Two of these, one from each side, carry the bearing of a yo-yo and pass the axle's clamp from the plastic bodies to its inner ring, so 40,000 are needed a year. With the floor of the body's pocket as zero, the pocket is 2.1 mm deep and 10.05 mm across, with a 0.25 mm corner radius and six crush ribs whose tips lie on 9.93 mm; the inner ring (6.35 mm bore, 8.2 mm outside, 0.15 mm corner chamfers) starts at 2.6 mm and is 4.76 mm wide, and the outer ring beside it must turn freely. An M4 bolt runs through the middle and clamps with 750 N, or 2,500 N when overtightened, the string's snatch adds 20 N sideways, and the player must be able to pull the piece out for cleaning.

The clamp has to reach the inner ring alone, so an 8 mm step, 0.5 mm high, stands on a 10 mm flange and keeps the flange off the outer ring. The step bears on 15.5 mm², which makes 160 MPa at 2,500 N. That is over half the yield of common 6061 aluminium, so I use 7075, at about 500 MPa.

On the plastic side the flange spreads 750 N over 50 mm², or 15 MPa. It is 0.07 mm tight in the crush ribs: centred, but still free to be pulled out. A 0.3 mm chamfer clears the pocket's corner.

The post is 6.33 mm across, for 0.02 mm of play, and 2 mm long. Two posts leave 0.76 mm between them, so they never meet and the steps always clamp the ring. At its root the post is relieved by 0.2 mm on the diameter, which keeps the 0.2 mm root radius clear of the bearing's 0.15 mm chamfer.

Everything is turned from bar in one setting and parted off at the post's free end.

The model, in CadQuery:

```python
"""Spacer. The flange stands on z = 0; the post points up."""

import cadquery as cq

BEARING_BORE = 6.35
POST_D, POST_L = BEARING_BORE - 0.02, 2
STEP_D, STEP_H = 8, 0.5
FLANGE_D, FLANGE_T, FLANGE_CHAMFER = 10, 2.1, 0.3
AXLE_HOLE, SPACER_CHAMFER, SPACER_ROOT_R = 4.2, 0.2, 0.2
RELIEF_D, RELIEF_L, RELIEF_RAMP = POST_D - 0.2, 0.3, 0.3  # clears the bearing's corner
SPACER_H = FLANGE_T + STEP_H + POST_L

step_z = FLANGE_T + STEP_H
spacer = (
    cq.Workplane("XZ")
    .moveTo(AXLE_HOLE / 2 + SPACER_CHAMFER, 0)
    .lineTo(FLANGE_D / 2 - FLANGE_CHAMFER, 0)
    .lineTo(FLANGE_D / 2, FLANGE_CHAMFER)
    .lineTo(FLANGE_D / 2, FLANGE_T)
    .lineTo(STEP_D / 2 + SPACER_ROOT_R, FLANGE_T)
    .tangentArcPoint((-SPACER_ROOT_R, SPACER_ROOT_R), relative=True)
    .lineTo(STEP_D / 2, step_z)
    .lineTo(RELIEF_D / 2 + SPACER_ROOT_R, step_z)
    .tangentArcPoint((-SPACER_ROOT_R, SPACER_ROOT_R), relative=True)
    .lineTo(RELIEF_D / 2, step_z + RELIEF_L)
    .lineTo(POST_D / 2, step_z + RELIEF_L + RELIEF_RAMP)
    .lineTo(POST_D / 2, SPACER_H - SPACER_CHAMFER)
    .lineTo(POST_D / 2 - SPACER_CHAMFER, SPACER_H)
    .lineTo(AXLE_HOLE / 2, SPACER_H)
    .lineTo(AXLE_HOLE / 2, SPACER_CHAMFER)
    .close()
    .revolve(360, (0, 0, 0), (0, 1, 0))
)

result = spacer
```
